This is the top of a benchtop heated and cooled bath. Take y from its rear edge and x from the centre line.

The open tank, 1 mm stainless, is welded underneath: 172 mm wide outside, from y = 65 to 427. The cabinet below is 238 mm wide, from y = 6 to 479, its side panels ending 12.5 mm under the deck's top in lips turned out to x = ±123. Spills must fall outside it.

Users dip a 140 x 130 mm rack in front of y = 270. Behind, a 5 kg head is lowered in. Its wet parts fill x = ±44, y = 86 to 210, and its carrier plate takes M3 screws at x = ±95, y = 56.5 and 226.5, over a gasket. Two cable bushings snap into 1.5 mm sheet at y = 16: x = -72 (hole 10, flats 9) and x = -47 (12.7, flats 11.4).

Water, glycol and steam, -10 to 90 °C. Volume: 1,500 a year.

Hot glycol and a welded stainless tank point to 304. The bushings set the thickness at 1.5 mm. The blank is laser-cut, bent and passivated.

It is 250 x 485 mm with a 17.5 mm rim turned down all round. The rim stands outside the cabinet and overlaps its sides by 5 mm, so spills drip clear. Its corners are closed to a hairline and not welded.

The front opening is 162 x 152 mm, centred at y = 346. Its side and front edges lie 4 mm inside the tank's walls, so drips from a lifted rack fall back into the bath. The rear opening is 136 x 140 mm, centred at y = 150, and clears the head's wet parts by 6 mm at the rear and 10 at the front. A 50 mm web between the two stiffens the sheet and gives the gasket a seat.

Four 4.2 mm holes take pressed-in blind M3 nuts, closed below so that no liquid gets through. The bushing holes have two flats, which stop them turning. The bushings alone don't seal them: they are split, and a spill on the flat deck can creep past them and down the cables into the cabinet. So once the cables are in, deck, bushings and cables are wiped with alcohol, and each bushing gets a 3 mm bead of neutral-cure silicone round its head, along its slit and round the cable. To change a cable, its bead is cut away and laid anew.

CAD program (build123d, mm):

```python
"""Deck. The origin is the middle of its top face, so the rear edge, the brief's y = 0, lies at y = -242.5; the rim points to -z."""

from build123d import *

THICK = 1.5
BEND_R = 1.5
CLINCH = {3: 4.2, 4: 5.4, 6: 8.7}  # holes for clinch nuts
DECK_W = 250
DECK_L = 485
RIM = 17.5
MID = DECK_L / 2
BUSHES = [(-72, 16, 10, 9, 13, 5.6, 5), (-47, 16, 12.7, 11.4, 15.7, 6.6, 7.2)]  # x, y, hole, flats, head, its height, cord


def pairs(x, *ys):
    return [(side * x, y) for y in ys for side in (-1, 1)]


MOUTH_W, MOUTH_L, MOUTH_Y = 162, 152, 346
HEAD_Y = 150  # middle of the rear opening
HATCH = (136, 140)  # under the head
BRIDGE_SCREWS = pairs(95, 56.5, 226.5)
CUT = Mode.SUBTRACT
ABOVE = (Align.CENTER, Align.CENTER, Align.MIN)
UP = (0, 0, 1)
DOWN = (0, 0, -1)


def plan(y0, z=0):
    """Plane for the product's x and y on a piece whose origin lies at y0."""
    return Plane((0, -y0, z))


def pierce(plane, shape, places, depth=2.5):
    """Cuts a hole (a diameter), a window (width, height) or a sketch at each place."""
    if not isinstance(shape, Sketch):
        with BuildSketch(mode=Mode.PRIVATE) as opening:
            Rectangle(*shape) if isinstance(shape, tuple) else Circle(shape / 2)
        shape = opening.sketch
    punch = extrude(Pos(0, 0, -depth) * shape, 2 * depth, dir=UP, mode=Mode.PRIVATE)
    with Locations(*[plane.location * Pos(*p) for p in places]):
        add(punch, mode=CUT)


def window(w, h, r=4):
    with BuildSketch(mode=Mode.PRIVATE) as opening:
        RectangleRounded(w, h, r)
    return opening.sketch


def flange(edge, out, up, length, height, t, r=BEND_R, wider=0, corner=0):
    """A right-angled bend and its leg; edge is the middle of the line where the outer faces would meet."""
    with BuildPart(mode=Mode.PRIVATE) as leg:
        with BuildSketch(Plane.XZ):
            with Locations((-r - t, r + t)):
                Circle(r + t)
                Circle(r, mode=CUT)
                Rectangle(r + t, r + t, align=(Align.MIN, Align.MAX), mode=Mode.INTERSECT)
        extrude(amount=length / 2, both=True)
        with Locations((-t / 2, 0, r + t)):
            Box(t, length + 2 * wider, height - r - t, align=ABOVE)
        if corner:
            fillet(leg.edges().filter_by(Axis.X).group_by(Axis.Z)[-1], corner)
    return Plane(edge, out, up) * leg.part


def pan(w, l, t, sides=0, rear=0, front=0, up=UP, r=BEND_R):
    """A sheet, w x l outside, its outer face on z = 0, with flanges of the given heights."""
    bend = r + t
    flat_w, y0, y1 = w - 2 * bend * bool(sides), bend * bool(rear) - l / 2, l / 2 - bend * bool(front)
    wider = r - 0.2 if sides and rear and front else 0  # corners are closed to a hairline and not welded
    with BuildPart(mode=Mode.PRIVATE) as sheet:
        with Locations((0, (y0 + y1) / 2, up[2] * t / 2)):
            Box(flat_w, y1 - y0, t)
        for side, height in ((-1, rear), (1, front)):
            if sides:
                add(flange((side * w / 2, (y0 + y1) / 2, 0), (side, 0, 0), up, y1 - y0, sides, t, r, wider))
            if height:
                add(flange((0, side * l / 2, 0), (0, side, 0), up, flat_w, height, t, r, wider))
    return sheet.part


with BuildPart() as deck:
    add(pan(DECK_W, DECK_L, THICK, RIM, RIM, RIM, DOWN))
    pierce(plan(MID), window(MOUTH_W, MOUTH_L, 2), [(0, MOUTH_Y)])
    pierce(plan(MID), window(*HATCH), [(0, HEAD_Y)])
    pierce(plan(MID), CLINCH[3], BRIDGE_SCREWS)
    for x, y, hole, flats, *_ in BUSHES:  # sealed with silicone at assembly, once the cables are in
        with BuildSketch(Plane((x, y - MID, 0))):
            Circle(hole / 2)
            Rectangle(hole + 1, flats, mode=Mode.INTERSECT)
        extrude(amount=-THICK, mode=CUT)

result = deck.part
```
